Welding wire comes on spools 103 mm wide with a 50.5 mm bore, 15 kg when full. The spool sits on a 50 mm hub that turns with it, driven by a pin. Design what keeps the spool on; operators in gloves change it without tools. The hub's end face stands 1 mm beyond the spool. Inside it is an M36 x 2 thread that starts 4 mm below that face, and the head of a brake screw lies 20 mm below it. The robot's turning throws the spool outward with about 55 N. Spool and wire are live at welding voltage; the brake screw is earthed. 400 a year.

Because the hub turns with the spool, nothing tries to unscrew a cap, and a plain thread will hold it. I turn the cap from acetal rod and cut the thread on the lathe. Acetal insulates, so the cap also covers the earthed brake screw beside a live spool.

The head is a disc 80 mm across and 14 thick. It overlaps the spool's bore by about 15 mm all round and is large enough for a gloved hand.

The M36 x 2 stub is 14 mm long. With the hub's thread starting 4 mm down, 10 mm engage, five turns, which is plenty for 55 N and quick to undo. Its tip stays 6 mm above the brake screw. The head seats on the hub's end face and so leaves the spool its 1 mm of play. Chamfers of 0.5 help the thread to start and break the disc's edges.

The model, in build123d:

```python
"""Reel cap. z runs outward along the hub's axis; the hub's end face, on which the head seats, is at z = 113."""

from collections import namedtuple
from math import asin, atan2, cos, degrees, dist, radians, sin, tan
from build123d import *

def polar(radius, angle, centre=(0, 0)):
    return centre[0] + radius * cos(radians(angle)), centre[1] + radius * sin(radians(angle))


Round = namedtuple("Round", "u v r")  # in an outline: it runs round this circle; r is negative where it turns clockwise
O = (0, 0)
LEAD_IN = 0.5
HUB_Z = (2, 9, 113)
CAP_D = 80
CAP_T = 14
CAP_THREAD = (36, 2, 14)
WAYS = {"+X": (1, 0, 0), "-X": (-1, 0, 0), "+Y": (0, 1, 0), "-Y": (0, -1, 0), "+Z": (0, 0, 1), "-Z": (0, 0, -1)}


def spot(axis, level, at=O):
    """The point at that level of an axis; at gives the other two coordinates in x, y, z order."""
    return Vector({"X": (level, *at), "Y": (at[0], level, at[1]), "Z": (*at, level)}[axis[-1]])


def on(way, level, at=O, turn=0):
    """A place whose z points that way."""
    return Plane(spot(way, level, at), (0, 1, 0) if way[1] == "X" else (1, 0, 0), WAYS[way]).location * Rot(0, 0, turn)


def corners(outline):
    """For each corner (u, v), rounded corner (u, v, radius) or Round: where the outline meets it, where it leaves, and the circle."""
    def tangent(a, b):
        heading = atan2(b.v - a.v, b.u - a.u) - asin((b.r - a.r) / dist(a[:2], b[:2]))
        return [(c.u + c.r * sin(heading), c.v - c.r * cos(heading)) for c in (a, b)]

    nodes = [p if isinstance(p, Round) else Round(*p[:2], 0) for p in outline]
    lines, out = [tangent(a, b) for a, b in zip(nodes, nodes[1:] + nodes[:1])], []
    for k, (p, node) in enumerate(zip(outline, nodes)):
        if node.r or len(p) < 3 or not p[2]:
            out.append((lines[k - 1][1], lines[k][0], node))
            continue
        come, go = (degrees(atan2(b[1] - a[1], b[0] - a[0])) for a, b in (lines[k - 1], lines[k]))
        turn = (go - come + 180) % 360 - 180
        leg, r = p[2] * tan(radians(abs(turn)) / 2), p[2] if turn > 0 else -p[2]
        meet = polar(-leg, come, p)
        out.append((meet, polar(leg, go, p), Round(*polar(r, come + 90, meet), r)))
    return out


def shape(outline, plane=Plane.XY):
    """The sketch of an outline."""
    with BuildSketch(mode=Mode.PRIVATE) as sketch:
        if len(outline) == 1:
            with Locations(outline[0][:2]):
                Circle(outline[0].r)
        else:
            stops = corners(outline)
            with BuildLine():
                for (meet, leave, c), following in zip(stops, stops[1:] + stops[:1]):
                    if c.r:
                        a, b = (degrees(atan2(p[1] - c.v, p[0] - c.u)) for p in (meet, leave))
                        sweep = (b - a) % 360 if c.r > 0 else -((a - b) % 360)
                        ThreePointArc(meet, polar(abs(c.r), a + sweep / 2, c), leave)
                    if dist(leave, following[0]) > 1e-6:
                        Line(leave, following[0])
            make_face()
    return plane * sketch.sketch.face()


def spun(profile):
    """A profile of (radius, height) revolved about z."""
    with BuildPart(mode=Mode.PRIVATE) as feature:
        revolve(shape(profile, Plane.XZ), Axis.Z)
    return feature.part


def pattern(solid, places, mode=Mode.ADD):
    return add([place * solid for place in places], mode=mode)


def turned(axis, profile, points=(O,), mode=Mode.ADD):
    return pattern(spun(profile), [on("+" + axis, 0, p) for p in points], mode)


def broken(profile, *which):
    """The profile with a lead-in chamfer at the corners of these numbers."""
    out = []
    for k, p in enumerate(profile):
        toward = lambda q: (p[0] + (q[0] - p[0]) * LEAD_IN / dist(p, q), p[1] + (q[1] - p[1]) * LEAD_IN / dist(p, q))
        out += [toward(profile[k - 1]), toward(profile[(k + 1) % len(profile)])] if k in which else [p]
    return out


CAP_TIP = HUB_Z[2] - CAP_THREAD[2]
CAP = broken([(0, CAP_TIP), (CAP_THREAD[0] / 2, CAP_TIP), (CAP_THREAD[0] / 2, HUB_Z[2]), (CAP_D / 2, HUB_Z[2]), (CAP_D / 2, HUB_Z[2] + CAP_T), (0, HUB_Z[2] + CAP_T)], 1, 3, 4)

with BuildPart() as part:
    turned("Z", CAP)

result = part.part
```
